To balance an underwater robot, at least 100 g of net lift is wanted high on its front-left shoulder. Distances are given from the hull's upright axis, heights from its middle.

- The shoulder is a flat slope from 110 mm out at height 110 to 150 mm out at height 60. Halfway down it is about 108 mm wide.
- Two sockets sit halfway down the slope, 27 mm apart, in 22 mm spot faces. The sockets have 20 mm flanges; their plugs stand square to the slope and are pulled off that way.
- A thruster below has an upright housing, 38 mm across, with its axis 218 mm out and its top at height 68.
- The lift must act 23 mm from the shoulder's middle, toward the robot's front.
- Fresh water to 5 m, without soaking or shrinking. Two a year.

Lift that holds at 5 m needs rigid closed-cell foam. A prism is enough, so the float is sawn from a bevelled strip and bonded to the hull.

Its section has five sides and covers 992 mm². At 128 mm long it displaces 127 ml, so with foam of less than 0.1 g/ml it lifts about 114 g.

The foot uses the strip of slope below the sockets and begins 11 mm from their centre line, where the spot faces end. From there the upper face rises parallel to the plugs, which keeps it 1 mm off the sockets' flanges and lets the plugs pull straight out. The outer side stops at 182 mm, 17 mm short of the thruster's housing.

Shifting the middle by 23 mm makes one end overhang the shoulder's corner by nearly 30 mm. That end is unsupported and can be knocked.

The part in CadQuery (millimetres):

```python
"""Long float. Y is the distance from the hull's axis and Z the height from its middle. X runs along the shoulder from the float's own middle, with the robot's front toward -X: the hull's axis stands at X = 23."""

import math
import cadquery as cq

HULL_R, END_R = 150, 110  # half the width across flats, at the band and at the ends
BAND_Z = 60
END_Z = 110
SHOULDER = math.degrees(math.atan2(END_Z - BAND_Z, HULL_R - END_R))
FLOAT_L = 128
FLOAT_FOOT = (11, 26)
FLOAT_REACH = 38
FLOAT_TOP = 182
FLOAT_CHIN = (176, 70)


def float_outline():
    """The long float's section, as distance from the hull's axis and height; its foot lies on the shoulder below the ports."""
    cos, sin = math.cos(math.radians(SHOULDER)), math.sin(math.radians(SHOULDER))
    upper, lower = (((HULL_R + END_R) / 2 + s * cos, (BAND_Z + END_Z) / 2 - s * sin) for s in FLOAT_FOOT)
    crest = (upper[0] + FLOAT_REACH * sin, upper[1] + FLOAT_REACH * cos)
    return [lower, FLOAT_CHIN, (FLOAT_TOP, crest[1]), crest, upper]


result = cq.Workplane("YZ").polyline(float_outline()).close().extrude(FLOAT_L / 2, both=True)
```
